A soft foam chin on an animatronic head needs a light skeleton that reaches from the jaw's hinge frame to near its tip. The frame offers two upright steel plates, 3 mm thick, with outer faces 39 mm apart; they end 95 mm ahead of the hinge pin and reach 19 mm below it. The chin is 178 mm long from the pin and 72 to 78 mm wide over most of that length. A pocket in its top, 54 mm wide and 19 mm deep, takes the skeleton; its round front end lies 162 mm ahead of the pin. It has to keep its shape with a row of teeth on top, and when the jaw closes on something with up to 10 N near the front. Build 20 a year.

One U of 5 mm steel rod does the whole job. A single 180° bend at 22 mm centre-line radius leaves exactly 39 mm between the legs, so they slip over the two plates and lie flat on their outer faces. No joint is needed at the front, where the chin is thinnest.

The straight legs start 72 mm ahead of the pin and overlap the plates by 23 mm, enough for a weld along each side. The curve reaches 159.5 mm, 2.5 mm short of the pocket's end, so 16 mm of soft foam remains at the tip.

With 10 N at the front, each leg sees about 0.32 N m where the plates end, or 26 MPa. Thinner rod would carry that too, but 5 mm is easier to weld to 3 mm plate. S235 rod bends cold round a simple former.

The model, in FreeCAD:

```python
"""Jaw bow.

The hinge pin lies over x = 0, and the chin's tip toward -x. z = 0 is the middle of the rod,
16.5 mm below the pin, so that the rod's underside is level with the plates' lower edges.
"""

import FreeCAD as App
import Part
from FreeCAD import Vector

BUSH_FLANGE = 1
END_PLAY = 0.5
BOSS_LENGTH = 30
CHEEK_T = 3
CHEEK_Y = BOSS_LENGTH / 2 + BUSH_FLANGE + END_PLAY
BOW_ROD, BOW_FROM, BOW_TO = 5, -72, -135
BOW_R = CHEEK_Y + CHEEK_T + BOW_ROD / 2

circle = Part.makeCircle(BOW_ROD / 2, Vector(BOW_TO, BOW_R, 0), Vector(1, 0, 0))
section = Part.Face(Part.Wire(circle))

leg = section.extrude(Vector(BOW_FROM - BOW_TO, 0, 0))
other_leg = leg.mirror(Vector(0, 0, 0), Vector(0, 1, 0))
bend = section.revolve(Vector(BOW_TO, 0, 0), Vector(0, 0, 1), 180)

result = bend.multiFuse([leg, other_leg]).removeSplitter()
Part.show(result)
```
